Two like side frames, 770 mm apart, carry the cabin of a 700 kg multirotor that is lifted by its roof.

In mm, y aft of the hub axis, z above ground:
- The rotor hub sits on top at z = 2032, on M10 bolts at y = -250, -90 and 75.
- The floor lies at z = 735, from y = -1385 to -225. Behind y = -120 the belly rises, from z = 620 to 820 at y = 370.
- A wall, two 60 kg battery packs and the hub's two stays bolt to a flat upright face at y = 370, z 1200 to 1720, the stays with M8 at z = 1660 and 1720.
- A separate windscreen pillar joins by M12 fitted bolts with a 13 mm shank, crosswise, at (-380, 1992) and (-1180, 695).
- The skids' lugs bolt on crosswise with M10 at (-1292, 695), (-1219, 695), (255, 883) and (303, 943).
- M8 bolts hold the seat beams on the keel at y = -563 and -293, the lap belts' rail on its slope at (-18, 786), and the seat stays and the shoulder belts' rail on the post at z = 1378 and 1608.
- Two door bows hang under the roof member on M6 screws at y = -322 and 48. The charging inlet's stay is riveted to the side of the starboard post.
- The doorway between pillar and post must stay open.

Rotor thrust reaches 1.8 times weight, so up to 6.2 kN pulls up on each frame. Bolts must not crush it. 200 a year.

One bent tube does the work of keel, post and roof member. Welded corners would lose much of the strength of aged 6061, so the tube is bent soft, aged and then drilled in a jig.

The keel runs level under the floor, climbs at 25° with the belly, turns up into the post and then forward under the hub. The section is 80 × 40 × 3.5 mm, with the 80 in the plane of bending.

The rotors' pull acts on the hub axis, 330 mm ahead of the post's centre line. If the post took it alone, the moment would be 2.0 kN m, or about 165 MPa beside the bolt holes, two thirds of the yield of about 240. The windscreen pillar shares it.

For the through-bolts one wall has a larger hole, so a sleeve can go in and stand on the far wall. The pillar bolts get reamed 13 mm holes in both walls; their sleeves, 33 mm long, are slid in from the tube's open ends and glued.

CAD program (CadQuery, mm):

```python
"""Cabin frame.

Places are worked out in the brief's axes, with x to port. The part itself is drawn flat: its x is the brief's y, its y the brief's z, and z = 0 is the tube's middle plane.
"""

import math
import cadquery as cq

INLET_STAY_Z = 1411
INLET_STAY_PITCH = 70
HUB_BOLTS_Y = (-250, -90, 75)
HUB_STAY_Z = (1660, 1720)
FRAME, FRAME_WALL, FRAME_R, FRAME_BEND = (40, 80), 3.5, 5, 240
KEEL_Z, KEEL_SLOPE, KEEL_KNEE, POST_Y, HEADER_Z = 695, 25, -119, 330, 1992
FRAME_PATH = [(-1312, KEEL_Z), (KEEL_KNEE, KEEL_Z), (POST_Y, KEEL_Z + (POST_Y - KEEL_KNEE) * math.tan(math.radians(KEEL_SLOPE))), (POST_Y, HEADER_Z), (-410, HEADER_Z)]
PILLAR_ENDS = ((-380, HEADER_Z), (-1180, KEEL_Z))
CRUSH_SLEEVES = {"Hub sleeve": (10.4, 14, FRAME[1] - FRAME_WALL), "Lug sleeve": (10.4, 14, FRAME[0] - FRAME_WALL),
                 "Frame sleeve": (9, 12, FRAME[1] - FRAME_WALL), "Bow sleeve": (6.2, 11, FRAME[1] - FRAME_WALL)}
BULKHEAD_Y, HUB_Z = POST_Y + FRAME[1] / 2, HEADER_Z + FRAME[1] / 2
FLOOR_RIVETS_Y = (-1130, -1010, -887, -730, -420)
RIVET_HOLE = 4.9
SKID, SKID_R, SKID_SPLAY = (45, 80), 12, 55
ARCHES = [(-1160, -1242, 560, 550), (595, 388, 750, 470)]  # y of the foot, y and z of the top, bend radius
LUGS = [((-72, 58, 114, 164), [(-28, 141), (44, 130)]), ((-104, 18, 140, 224), [(-28, 209), (-90, 165)])]  # box and bolts
BOWS_Y = (-322, 48)
LAP_RUN = 130
SHOULDER_Z = 1608
BEAMS_Y = (-540, -270)
BEAM_FLANGE = 42
STAY_Z = 1405
STAY_FOOT = 44
PACKS_Z = (1170, 1400)
PACK_BOLTS_Z = (30, 155)
CLEAR = {3: 3.4, 4: 4.5, 5: 5.5, 6: 6.6, 8: 9, 10: 10.2, 12: 12.2}
FITTED = {10: (11, 80, 19.5, 16, 6.4), 12: (13, 125, 22.5, 18, 7.5)}


def bent_bar(corners, width, height, r, bend):
    """A rounded bar bent in the XY plane; the section's width lies in that plane."""
    path = cq.Workplane(obj=cq.Wire.makePolygon([cq.Vector(x, y, 0) for x, y in corners]).fillet(bend))
    section = cq.Sketch().rect(width, height).vertices().fillet(r)
    return cq.Workplane("YZ", origin=(*corners[0], 0)).placeSketch(section).sweep(path, transition="transformed")


def drill(body, face, places, d, depth, lead=1):
    """Plain holes into the tube from one of its faces, whose plane looks inward."""
    return body.cut(cq.Workplane(face).workplane(offset=-lead).pushPoints(places).circle(d / 2).extrude(depth + lead))


# The tube's faces, each looking into the tube
slope = math.radians(KEEL_SLOPE)
along, inward = cq.Vector(math.cos(slope), math.sin(slope), 0), cq.Vector(math.sin(slope), -math.cos(slope), 0)
KEEL_TOP = cq.Plane((0, KEEL_Z + FRAME[1] / 2, 0), (1, 0, 0), (0, -1, 0))
LAP_TOP = cq.Plane(cq.Vector(KEEL_KNEE, KEEL_Z, 0) + along * LAP_RUN - inward * (FRAME[1] / 2), along, inward)
POST_BACK = cq.Plane((BULKHEAD_Y, 0, 0), (0, 1, 0), (-1, 0, 0))
HEADER_TOP = cq.Plane((0, HUB_Z, 0), (1, 0, 0), (0, -1, 0))
HEADER_BOTTOM = cq.Plane((0, HUB_Z - FRAME[1], 0), (1, 0, 0), (0, 1, 0))
SIDE = cq.Plane((0, 0, -FRAME[0] / 2), (1, 0, 0), (0, 0, 1))

HUB_BOLTS = [(y, 0) for y in HUB_BOLTS_Y]
RUNNER_Z = (SKID[1] / 2 - SKID_R) * math.sin(math.radians(SKID_SPLAY)) + (SKID[0] / 2 - SKID_R) * math.cos(math.radians(SKID_SPLAY)) + SKID_R
LUG_BOLTS = []
for (foot, y, z, _), (_, bolts) in zip(ARCHES, LUGS):
    leg = cq.Vector(y - foot, z - RUNNER_Z, 0).normalized()
    LUG_BOLTS += [(y + u * leg.y + v * leg.x, z - u * leg.x + v * leg.y) for u, v in bolts]
FLOOR_RIVETS = [(y, 0) for y in FLOOR_RIVETS_Y]
BEAM_BOLTS = [(y - BEAM_FLANGE / 2 - 2, 0) for y in BEAMS_Y]
BOW_SCREWS = [(y, 0) for y in BOWS_Y]
LAP_BOLTS = [(0, 0)]
STAY_POST_Z = STAY_Z - STAY_FOOT / 2 - 5
POST_HOLES = [(z, 0) for z in (*(z + up for z in PACKS_Z for up in PACK_BOLTS_Z), *HUB_STAY_Z, STAY_POST_Z, SHOULDER_Z)]
INLET_STAY_RIVETS = [(POST_Y, INLET_STAY_Z + s * INLET_STAY_PITCH / 2) for s in (1, -1)]
SLEEVE_MOUTHS = [("Hub sleeve", HEADER_TOP, HUB_BOLTS), ("Lug sleeve", SIDE, LUG_BOLTS), ("Bow sleeve", HEADER_BOTTOM, BOW_SCREWS),
                 ("Frame sleeve", KEEL_TOP, BEAM_BOLTS), ("Frame sleeve", POST_BACK, POST_HOLES), ("Frame sleeve", LAP_TOP, LAP_BOLTS)]

frame = bent_bar(FRAME_PATH, FRAME[1], FRAME[0], FRAME_R, FRAME_BEND).cut(
    bent_bar(FRAME_PATH, FRAME[1] - 2 * FRAME_WALL, FRAME[0] - 2 * FRAME_WALL, FRAME_R - FRAME_WALL, FRAME_BEND))
frame = drill(frame, KEEL_TOP, FLOOR_RIVETS, RIVET_HOLE, 2 * FRAME_WALL)
for face, places in ((KEEL_TOP, BEAM_BOLTS), (POST_BACK, POST_HOLES), (LAP_TOP, LAP_BOLTS)):
    frame = drill(frame, face, places, CLEAR[8], FRAME[1] + 1)
frame = drill(frame, HEADER_TOP, BOW_SCREWS, CLEAR[6], FRAME[1] + 1)
frame = drill(frame, HEADER_TOP, HUB_BOLTS, CLEAR[10], FRAME[1] + 1)
frame = drill(frame, SIDE, LUG_BOLTS, CLEAR[10], FRAME[0] + 1)
frame = drill(frame, SIDE, PILLAR_ENDS, FITTED[12][0], FRAME[0] + 1)
frame = drill(frame, SIDE, INLET_STAY_RIVETS, RIVET_HOLE, 2 * FRAME_WALL)
for name, face, mouths in SLEEVE_MOUTHS:
    frame = drill(frame, face, mouths, CRUSH_SLEEVES[name][1] + 0.5, 2 * FRAME_WALL)

result = frame
```
